This part closes a relay's magnetic circuit, about 23 µWb at pull-in, and ties coil, armature and contacts together inside a dry cover. In mm from the hinge edge, y backward and z up, a 1.5 thick armature with a neck 12.9 wide rocks 3° on that edge; a spring loop pulls forward with 3 N at y 13.2, z 4.2, and is adjusted by hand; the core's 5 mm spigot runs at z −13.8 from y 17.9 to the cover's back wall at y 19.4, which has ribs 18.1 apart. Below, a contact block with its top at z −28.3 has a nest 9.1 wide, closed at y 2.7, and M2.5 screws coming up at y 6.1 and 12.5; live lugs 4 wide and 0.8 thick, centred at x ±10.8, y 14.1, up to z −22.5, need 3 mm of air; 100,000 frames are needed yearly.

Back, top leg and foot are one bent strip of 1.5 mm DC01, so the flux crosses no joint between core and hinge. A progressive die makes it; it goes out for a magnetic anneal and is then zinc-plated.

It is 18 mm wide, to fit between the cover's ribs. Two prongs, 13.2 mm apart, leave the armature's neck 0.15 mm on each side. An 11 mm emboss rests on the cover's wall and takes the core's end flush.

Toward the foot the back narrows to 9 mm. At full width it would pass the live lugs at 2.9 mm; now it keeps over 4 mm. Drawn collars lengthen the foot's threads to 1.5 + 1 = 2.5 mm.

The spring's tab is bent up from the leg, and can be bent further to set pull-in. Its window and two 1.8 mm holes leave 8.4 × 1.5 = 12.6 mm², so 23 µWb gives 1.8 T. The steel is close to saturation there, over about 2 mm; pull-in is to be tested.

CAD program (build123d, mm):

```python
"""Frame. The origin is on the core's axis in the back's rear face, y up and z forward; the hinge edge is at y 13.8, z 18.9."""

from build123d import *

COIL_Z, FRAME_BACK, HINGE_Y, HINGE_Z = 59, 15.4, -3.5, 72.8
IRON_T, IRON_R, FRAME_W = 1.5, 1.2, 18
FRAME_FOOT_W, FRAME_FOOT_L, FRAME_THREAD, FRAME_COLLAR, FRAME_SCREWS = 9, 13.5, 2.5, 1, (9, 2.6)
PRONG_W, PRONG_L = 2.4, 2.3
TAB_W, TAB_Y, TAB_WINDOW_L = 3, 8.2, 9.4
FRAME_HOLE_X, FRAME_HOLE_Y, FRAME_HOLE_D = 6, 10.2, 1.8
CORE_SPIGOT = 5
EMBOSS_D, EMBOSS_H, STAKE_D = 11, 0.5, 6
SPRING_UP = 4.2
POST_NECK = 2.2
POST_HEAD = 2.2
BLOCK_Z = 44.5


def symmetric(half):
    """An outline from its right half; a corner is x, y and perhaps a radius."""
    return half + [(-x, *rest) for x, *rest in reversed(half)]


def spring_post(root, loop):
    """Right edge of a post whose notches take a loop of the return spring."""
    edge, neck = TAB_W / 2, POST_NECK / 2
    return [(edge, root), (edge, loop - 1.1), (neck, loop - 0.5, 0.6), (neck, loop + 0.5, 0.6), (edge, loop + 1.1),
            (edge, loop + POST_HEAD, 0.8)]


LEG_ROOT = FRAME_BACK - IRON_T - IRON_R
LEG_L = LEG_ROOT - HINGE_Y
TOP_LEG = symmetric([(FRAME_W / 2, 0), (FRAME_W / 2, LEG_L + PRONG_L, 0.8),
                     (FRAME_W / 2 - PRONG_W, LEG_L + PRONG_L, 0.8), (FRAME_W / 2 - PRONG_W, LEG_L)])
FRAME_FOOT = symmetric([(FRAME_FOOT_W / 2, 0), (FRAME_FOOT_W / 2, FRAME_FOOT_L, 2)])
BACK_TOP, BACK_BOTTOM = HINGE_Z - COIL_Z - IRON_T - IRON_R, BLOCK_Z - COIL_Z + IRON_T + IRON_R
FRAME_SIDE = [(FRAME_FOOT_W / 2, BACK_BOTTOM), (FRAME_FOOT_W / 2, BACK_BOTTOM + 3, 1),
              (FRAME_W / 2, BACK_BOTTOM + 7.5, 1), (FRAME_W / 2, BACK_TOP)]
TAB_ROOT = TAB_Y + IRON_T + IRON_R
SPRING_TAB = symmetric(spring_post(0, SPRING_UP - IRON_R))


def outline(corners, holes=()):
    """A face from corners, with holes (y, diameter) on its middle line."""
    with BuildSketch() as face:
        with BuildLine():
            Polyline([corner[:2] for corner in corners], close=True)
        make_face()
        for x, y, *radius in corners:
            if radius:
                fillet(face.vertices().sort_by_distance((x, y, 0))[0], *radius)
        for y, d in holes:
            with Locations((0, y)):
                Circle(d / 2, mode=Mode.SUBTRACT)
    return face.sketch


def flange(corners, t, radius, angle=90, holes=()):
    """A bend and its leg, rising from the edge y = 0 of a sheet that lies on z = 0."""
    left, right = sorted((corners[0][0], corners[-1][0]))
    centre = Axis((0, 0, t + radius), (1, 0, 0))
    with BuildPart() as leg:
        with BuildSketch(Plane.XZ), Locations((left, 0)):
            Rectangle(right - left, t, align=Align.MIN)
        revolve(axis=centre, revolution_arc=angle)
        extrude(outline(corners, holes).rotate(centre, angle), t)
    return leg.part


def level(z):
    return Plane.XY.offset(z)


under_leg = Plane((0, BACK_TOP + IRON_R, FRAME_BACK), x_dir=(-1, 0, 0), z_dir=(0, 1, 0))
with BuildPart() as frame:
    extrude(outline(symmetric(FRAME_SIDE)), IRON_T)
    # An emboss seats the frame on the cover's wall; the core is staked flush in it
    for z, mode in ((0, Mode.ADD), (IRON_T, Mode.SUBTRACT)):
        with BuildSketch(level(z)):
            Circle(EMBOSS_D / 2 + EMBOSS_H)
        extrude(amount=-EMBOSS_H, taper=45, mode=mode)
    with Locations(Location((0, 0, -EMBOSS_H), (180, 0, 0))):
        CounterSinkHole(CORE_SPIGOT / 2, STAKE_D / 2, counter_sink_angle=90)
    with Locations((0, BACK_TOP)):
        add(flange(TOP_LEG, IRON_T, IRON_R))
    with Locations(Location((0, BACK_BOTTOM, 0), 180)):
        add(flange(FRAME_FOOT, IRON_T, IRON_R, holes=[(LEG_ROOT - y, FRAME_THREAD) for y in FRAME_SCREWS]))
    with BuildSketch(under_leg.offset(BACK_BOTTOM - BACK_TOP - 2 * IRON_R)), Locations([(0, -y) for y in FRAME_SCREWS]):
        Circle((FRAME_THREAD + IRON_T) / 2)  # collars on the foot, tapped M2.5
        Circle(FRAME_THREAD / 2, mode=Mode.SUBTRACT)
    extrude(amount=FRAME_COLLAR)
    # The spring's tab is bent up out of a window between two holes
    with BuildSketch(under_leg):
        with Locations((0, TAB_WINDOW_L / 2 - TAB_ROOT)):
            Rectangle(TAB_W + 2 * IRON_T, TAB_WINDOW_L)
        with Locations((0, -FRAME_HOLE_Y)), GridLocations(2 * FRAME_HOLE_X, 0, 2, 1):
            Circle(FRAME_HOLE_D / 2)
    extrude(amount=IRON_T, mode=Mode.SUBTRACT)
    with Locations(under_leg.location * Pos(0, -TAB_ROOT)):
        add(flange(SPRING_TAB, IRON_T, IRON_R))

result = frame.part
```
